- Grips a 10 ml plastic syringe beside a dispensing valve, so that its air hose neither pulls nor turns the luer lock below. Datum: on the bracket's front face, midway between two M4 holes 26 mm apart; x right, y to the back, z up.
- Screws: M4x14, from behind through 4.8 mm of bracket. The bracket reaches x ±22.
- Syringe: barrel 19 mm, upright, axis at x −32, y −14.
- Above: an air block from z +5.26, and the air cap's claws from z +6.76. Below: a knob from z −15.
- The syringe is twisted into its lock first and gripped afterwards, with one hand tool.
- The barrel must not be marked or crushed.
- One on each of 1,000 robots a year.

The barrel must turn freely, then be held, so I make an eye with a slit. Its bore is 19.05 mm, so a small pull closes it.

Acetal bends without cracking and does not scratch the barrel. The part is one outline through a plate, so it is milled from 9.5 mm sheet, which fits under the air block with 0.5 mm to spare.

The eye is 25 mm outside, with 3 mm of wall to flex. Two jaws run back from it past the bracket's edge, 4 mm clear of it, with a 1.6 mm slit between them. An M3 screw enters from the left, passes the 4 mm jaw freely and threads into the thicker one, so a key reaches it from the side.

The bar to the bracket is 16 mm deep. It takes M4 threads of 11 mm, and the screws reach 9.2 mm into them.

The part in FreeCAD (millimetres):

```python
"""Syringe holder. A screw draws the slit eye shut on the barrel, so that the hose neither pulls nor turns the luer lock.
The brief's datum lies at (0, -38, -52.76) here; the axes point the same ways."""

import FreeCAD as App
import Part
from FreeCAD import Vector

PITCH = {2: 0.4, 2.5: 0.45, 3: 0.5, 4: 0.7, 5: 0.8, 6: 1, 8: 1.25}
TAP_DRILL = {2: 1.6, 2.5: 2.05, 3: 2.5, 4: 3.3, 5: 4.2, 6: 5, 8: 6.8}
CLEAR = {2: 2.4, 2.5: 2.9, 3: 3.4, 4: 4.5, 5: 5.5, 6: 6.6, 8: 9}
RUN_OUT = 3  # pitches drilled past a blind thread
BRACKET_FRONT = 38
BRACKET_WIDTH = 44
VALVE_STAND = 14
VALVE_X, VALVE_Y = 0, -BRACKET_FRONT - VALVE_STAND
HEAD_SCREWS = 26
HOLDER_TOP, HOLDER_HEIGHT, HOLDER_BAR, HOLDER_BORE, HOLDER_EYE, HOLDER_THREAD = -48, 9.525, 16, 19.05, 25, 11
HOLDER_Z = HOLDER_TOP - HOLDER_HEIGHT / 2
CLAMP_EARS, CLAMP_SLIT, CLAMP_JAW, CLAMP_SCREW, CLAMP_SCREW_Y = (12, 22), 1.6, 4, 3, 18  # behind the holder's eye
SYRINGE_X = -32
CLAMP_SLIT_X = SYRINGE_X - CLAMP_EARS[0] / 2 + CLAMP_JAW
HOLDER_BOTTOM = HOLDER_TOP - HOLDER_HEIGHT


def drill(shape, places, d, depth):
    return shape.cut([Part.makeCylinder(d / 2, depth, point, direction) for point, direction in places])


def tap(shape, places, d, depth):
    shape = drill(shape, places, d, depth)
    return drill(shape, places, TAP_DRILL[d], depth + RUN_OUT * PITCH[d])


CLAMP_FACE = (Vector(SYRINGE_X - CLAMP_EARS[0] / 2, VALVE_Y + CLAMP_SCREW_Y, HOLDER_Z), Vector(1, 0, 0))


def behind_bracket(z):
    return [(Vector(VALVE_X + side * HEAD_SCREWS / 2, -BRACKET_FRONT, z), Vector(0, -1, 0)) for side in (-1, 1)]


def holder_body():
    bar = Part.makeBox(VALVE_X + BRACKET_WIDTH / 2 - SYRINGE_X, HOLDER_BAR, HOLDER_HEIGHT,
                       Vector(SYRINGE_X, -BRACKET_FRONT - HOLDER_BAR, HOLDER_BOTTOM))
    eye = Part.makeCylinder(HOLDER_EYE / 2, HOLDER_HEIGHT, Vector(SYRINGE_X, VALVE_Y, HOLDER_BOTTOM))
    ears = Part.makeBox(CLAMP_EARS[0], CLAMP_EARS[1], HOLDER_HEIGHT,
                        Vector(SYRINGE_X - CLAMP_EARS[0] / 2, VALVE_Y, HOLDER_BOTTOM))
    body = bar.fuse([eye, ears]).removeSplitter()
    corners = [e for e in body.Edges
               if e.BoundBox.ZLength > HOLDER_HEIGHT / 2
               and 2 * SYRINGE_X < e.CenterOfMass.x < 0
               and VALVE_Y - HOLDER_EYE / 4 < e.CenterOfMass.y < VALVE_Y + CLAMP_SCREW_Y]
    return body.makeFillet(3.5, corners)


bore = Part.makeCylinder(HOLDER_BORE / 2, HOLDER_HEIGHT, Vector(SYRINGE_X, VALVE_Y, HOLDER_BOTTOM))
bore.rotate(Vector(SYRINGE_X, VALVE_Y, 0), Vector(0, 0, 1), 97)  # puts the bore's seam in the slit
slit = Part.makeBox(CLAMP_SLIT, CLAMP_EARS[1], HOLDER_HEIGHT, Vector(CLAMP_SLIT_X, VALVE_Y, HOLDER_BOTTOM))

part = holder_body().cut(bore.fuse(slit))
part = tap(part, behind_bracket(HOLDER_Z), 4, HOLDER_THREAD)
part = drill(part, [CLAMP_FACE], CLEAR[CLAMP_SCREW], CLAMP_JAW)
part = drill(part, [CLAMP_FACE], CLAMP_SCREW, CLAMP_EARS[0] + 1)

result = part.removeSplitter()
Part.show(result)
```
